Two leather chest bands, each 2 mm thick and 70 mm high, meet at the centre front of a vest. Design the piece behind them that lets a press stud hold their lower corners together; a buckled strap higher up takes the pull of the chest. The stud's centre is 9 mm to the wearer's right of the centre line and 11 mm above the bands' lower edge, its back is 10 mm across and 0.8 mm thick, and its prongs need firm material all round. The piece belongs to the left band and reaches behind the right one. Only 1 mm is free between the bands and a knitted shirt, which yields a little, and from 20 mm above the bands' lower edge upward 1 mm elastic chest panels fill that gap. The chest's curve there is shallow. Twenty are needed a year, and they must stand sweat.

Thickness decides this piece. Stud back and fly share a 1 mm gap with the stud's two snapped halves, which lie between band and fly and take some 2 mm. With 0.5 mm tape that makes 3.3 mm, 2.3 mm more than is free, and 1 mm webbing would add another 0.5 mm. The knit can't take up so much: the bands' lower corners bow out a little, and the wearer will feel the stud. So it is a thin, strong woven tape, cut to length.

It is 16 mm wide, which leaves 3 mm beside the stud's back on each edge for the prongs to hold in. Centred on the stud, it lies 3 to 19 mm above the bands' lower edge, 1 mm short of the elastic panels, and stays hidden.

To the left it runs about 40 mm from the centre line, which gives a long seam on the left band. To the right it runs about 32 mm, some 23 mm past the stud, so its end stays tucked behind the right band when the vest shifts. It follows the chest in a shallow bend and needs no shaping.

CAD program (OpenSCAD, mm):

```openscad
// Band fly, as worn: x runs from the centre line to the wearer's left, y to the back; z = 0 is the tape's middle, 11 mm above the bands' lower edge.

$fn = 1440;

KNIT = 1;
ELASTIC = 1;
VEST_LIFT = KNIT + ELASTIC;
FULLNESS = 2.5;  // of the body's sections: 2 is an ellipse
WAIST_OVAL = [140, 98, 100];  // half width, front and back
BAND_FLY = [-13, 16, 16, 0.5];  // from and to, in degrees from the centre front; width and thickness

wide = BAND_FLY[2];
thick = BAND_FLY[3];

function unit(v) = v / norm(v);
function sideways(v) = unit([-v[1], v[0]]);

// A point of a level section, in degrees from the centre front toward the left side.
function oval(turn, half, front, back) =
    let (
        s = sin(turn),
        c = cos(turn),
        r = pow(pow(abs(s), FULLNESS) + pow(abs(c), FULLNESS), -1 / FULLNESS)
    )
    [half * r * s, -(c > 0 ? front : back) * r * c];

function waist(turn) = oval(turn, WAIST_OVAL[0], WAIST_OVAL[1], WAIST_OVAL[2]);

// A point of the level curve that stands lift outside the torso at the chest band.
function girth(lift, turn) =
    waist(turn) - sideways(waist(turn + 0.5) - waist(turn - 0.5)) * lift;

// Corner points of a strap that lies on a curve.
function hug(lift, first, last, count) =
    let (h = (last - first) / count / 2)
    [for (k = [0 : count])
        let (t = first + (last - first) * k / count)
        girth(lift, t) * 2 - (girth(lift, t - h) + girth(lift, t + h)) / 2];

// A corner of the path, as round as its two legs allow, moved sideways by out.
function corner(before, point, after, out) =
    let (
        arriving = unit(point - before),
        leaving = unit(after - point),
        angle = atan2(cross(arriving, leaving), arriving * leaving),
        leg = (min(norm(point - before), norm(after - point)) - 1.1 * thick) / 2,
        radius = leg / tan(angle / 2),  // negative for a right turn
        centre = point - arriving * leg + sideways(arriving) * radius,
        heading = atan2(arriving[1], arriving[0]),
        count = max(2, ceil(abs(angle) / 360 * $fn))
    )
    [for (k = [0 : count])
        let (a = heading + angle * k / count)
        centre - [-sin(a), cos(a)] * (radius - out)];

// One face of the strap, from end to end.
function face(path, out) =
    let (n = len(path) - 1)
    [
        path[0] + sideways(path[1] - path[0]) * out,
        for (i = [1 : n - 1]) each corner(path[i - 1], path[i], path[i + 1], out),
        path[n] + sideways(path[n] - path[n - 1]) * out
    ];

module strap(path) {
    inner = face(path, thick / 2);
    outer = face(path, -thick / 2);
    linear_extrude(height = wide, center = true)
        polygon([
            each outer,
            for (i = [len(inner) - 1 : -1 : 0]) inner[i]
        ]);
}

module band_fly() {
    strap(hug(VEST_LIFT - thick / 2, BAND_FLY[0], BAND_FLY[1], 3));
}

band_fly();
```
